Depths run outward from the wheel's inner face.
- Guides the front of a rubber track on a pool cleaner; the left one also drives a brush.
- Axle: 50 mm above the floor. A plain bush, 12 mm outside and 17 mm long with an 18 x 1 mm flange, goes in from the inner side; its flange begins at 12.4 mm.
- Track: 6 mm thick over its lugs, of which the band is 2.5 mm, 37 mm wide, middle at 26 mm. Teeth at 9.47 mm pitch, 3.6 mm wide at the tread, 1.6 high, 13 long. Rib 4 x 1.4 mm at 13 mm.
- Brush gear: 38 teeth, module 1.5, axis 12 mm from the axle, reaching 6.5 mm in.
- A fixed bracket fills the inside to 18 mm deep between 10.4 and 37.4 mm from the axle; nearer in, to 12.2 mm.
- Outer cap: 80.1 mm spigot with a snap bead, shoulder at 44.8 mm. Its floor lies on the hub's end at 30.5 mm, and a washer on the axle's end keeps both on.
- Load: 20 N of track pull, up to 160 N in reverse at the motor's rated torque and twice that in a jam, plus knocks. Flooded with gritty water.
- 100,000 a year.

Pulley, ring gear and hub make one piece. Acetal suits it: it slides well, and it hardly swells in water. At this number it is injection moulded, with two slides for the rib's groove.

The axle's height less the track's thickness gives an 88 mm tread. At the track's pitch that takes 30 grooves, each 0.45 mm wider a side than the tooth. An offset of 12 mm from a 38-tooth gear asks for 54 internal teeth. Their tips are shortened to 0.6 of the module. A flange level with the track's band guides its inner edge, and leaves 4.1 mm of wall behind the gear's roots over 7 of their 8 mm.

The web starts at 19 mm, 1 mm clear of the bracket. It is 2.5 mm thick, with six ribs between hub and rim, and six 12 mm holes drain the wheel. The rim beyond is 3.9 mm thick and has a groove for the cap's bead.

The model, in CadQuery:

```python
"""Front wheel."""

import math
import cadquery as cq

WALL = 2.5
DRAFT, LEAST_DRAFT = math.tan(math.radians(0.7)), math.tan(math.radians(0.55))
FRONT_R = 44
BAND = 2.5
TRACK_X = 127.5
TRACK_RIB_X, TRACK_RIB_WIDTH, TRACK_RIB_HEIGHT = -13, 4, 1.4  # runs in a groove of each wheel
FRONT_COGS = 30
COG_ROOT, COG_TIP, COG_HEIGHT, COG_LENGTH, COG_PLAY = 3.8, 3, 1.6, 13, 0.45
MODULE, BACKLASH, FACE = 1.5, 0.3, 8
FRONT_TEETH = 54
RING_ADDENDUM = 0.6  # of the module: the internal teeth have short tips
WHEEL_X = 101.5
WHEEL_FLANGE, WHEEL_PARTING, WHEEL_WEB, WHEEL_WIDTH, WHEEL_RIM = 7, 17, 19, 44.8, 3.9
HUB_D, HUB_FROM, HUB_TO, BUSH_SEAT = 17, 13.4, 30.5, 14
WHEEL_RIBS = 6
CAP_SPIGOT, CAP_BEAD = 5.5, 0.6


def oblong(x, y, length, width):
    return [(x - length / 2, y - width / 2), (x + length / 2, y - width / 2), (x + length / 2, y + width / 2), (x - length / 2, y + width / 2)]


def grown(points, by):
    """An anticlockwise polygon with each side moved outward."""
    moved = []
    for before, here, after in zip(points[-1:] + points[:-1], points, points[1:] + points[:1]):
        a, b = ((cq.Vector(*q) - cq.Vector(*p)).normalized().cross(cq.Vector(0, 0, 1)) for p, q in ((before, here), (here, after)))
        corner = cq.Vector(*here) + (a + b) * (by / (1 + a.dot(b)))
        moved.append((corner.x, corner.y))
    return moved


def drafted(points, start, end, lean=DRAFT):
    """A prism on a polygon, which widens by lean a millimetre from start to end."""
    return (
        cq.Workplane("XY", origin=(0, 0, start))
        .polyline(points).close()
        .workplane(offset=end - start)
        .polyline(grown(points, lean * abs(end - start))).close()
        .loft(ruled=True)
    )


def polar(radius, angle):
    return (radius * math.cos(math.radians(angle)), radius * math.sin(math.radians(angle)))


def gear(teeth, addendum, dedendum, thicker):
    """Involute teeth of 20 degrees; the first points along +x."""
    pitch = MODULE * teeth / 2
    base, tip, root = pitch * math.cos(math.radians(20)), pitch + addendum * MODULE, pitch - dedendum * MODULE
    involute = lambda r: math.tan(math.acos(base / r)) - math.acos(base / r)
    half = lambda r: math.degrees((math.pi * MODULE / 2 + thicker) / (2 * pitch) + involute(pitch) - involute(r))
    flank = [root, (root + tip) / 2, tip]
    step = 360 / teeth
    profile = cq.Workplane("XY").moveTo(*polar(root, -half(root)))
    for k in range(teeth):
        angle = k * step
        rising, falling = ([polar(r, angle + way * half(r)) for r in flank] for way in (-1, 1))
        profile = (
            profile.threePointArc(rising[1], rising[2])
            .lineTo(*falling[2])
            .threePointArc(falling[1], falling[0])
            .lineTo(*polar(root, angle + step - half(root)))
        )
    return profile.close().extrude(FACE)


def cog_section(grow=0.0):
    """A tooth of the track, as (out from the tread, along it)."""
    tip, root = COG_TIP / 2 + grow, COG_ROOT / 2 + grow
    return [(-COG_HEIGHT - grow / 2, -tip), (0.5, -root), (0.5, root), (-COG_HEIGHT - grow / 2, tip)]


def snap_bead(r):
    """The bead on a cap's spigot and its groove in the wheel, from the catching flank down the lead-in."""
    foot = WHEEL_WIDTH - CAP_SPIGOT
    return [(r, foot + 2.6), (r + CAP_BEAD, foot + 2), (r + CAP_BEAD, foot + 1.4), (r, foot + 0.3)]


r = FRONT_R
teeth = FRONT_TEETH
cogs = FRONT_COGS

groove, half, depth = TRACK_X + TRACK_RIB_X - WHEEL_X, TRACK_RIB_WIDTH / 2 + 0.3, TRACK_RIB_HEIGHT + 0.2
tips, rim, hub, web_top = MODULE * (teeth / 2 - RING_ADDENDUM), r - WHEEL_RIM, HUB_D / 2, WHEEL_WEB + WALL

profile = [
    (tips - 0.2, 0), (r + BAND - 0.5, 0), (r + BAND, 0.5), (r + BAND, WHEEL_FLANGE - 0.3), (r, WHEEL_FLANGE),
    (r, groove - half - 0.2), (r - depth, groove - half), (r - depth, groove + half), (r, groove + half + 0.2),
    (r, WHEEL_PARTING), (r - 0.35, WHEEL_WIDTH - 0.5), (r - 0.8, WHEEL_WIDTH), (rim + 0.4, WHEEL_WIDTH), (rim, WHEEL_WIDTH - 0.4), *snap_bead(rim), (rim - 0.3, web_top),
    (hub + 0.2, web_top), (hub, HUB_TO), (6.1, HUB_TO), (6, HUB_FROM + BUSH_SEAT), (6, HUB_FROM + 0.5), (6.5, HUB_FROM), (hub + 0.5, HUB_FROM), (hub + 1, WHEEL_WEB),
    (tips - 0.4, WHEEL_WEB), (tips - 0.2, FACE),
]
wheel = cq.Workplane("XZ").polyline(profile).close().revolve(360, (0, 0, 0), (0, 1, 0))
wheel = wheel.cut(gear(teeth, 1.25, RING_ADDENDUM, BACKLASH / 2))

cog = drafted(cog_section(COG_PLAY), TRACK_X - WHEEL_X - COG_LENGTH / 2 - 0.5, WHEEL_WIDTH + 1, LEAST_DRAFT).val()
wheel = wheel.cut(cq.Workplane("XY").polarArray(r, 0, 360, cogs).eachpoint(lambda loc: cog.moved(loc)))

rib = drafted(oblong((hub + rim) / 2, 0, rim - hub + 1, 1.5), HUB_TO - 1, web_top - 1)
for k in range(WHEEL_RIBS):
    wheel = wheel.union(rib.rotate((0, 0, 0), (0, 0, 1), k * 360 / WHEEL_RIBS))

# drain holes
drains = (
    cq.Workplane("XY", origin=(0, 0, WHEEL_WEB - 1))
    .polarArray(0.6 * r, 180 / WHEEL_RIBS, 360, WHEEL_RIBS)
    .circle(6)
    .extrude(WALL + 2)
)
result = wheel.cut(drains)
```
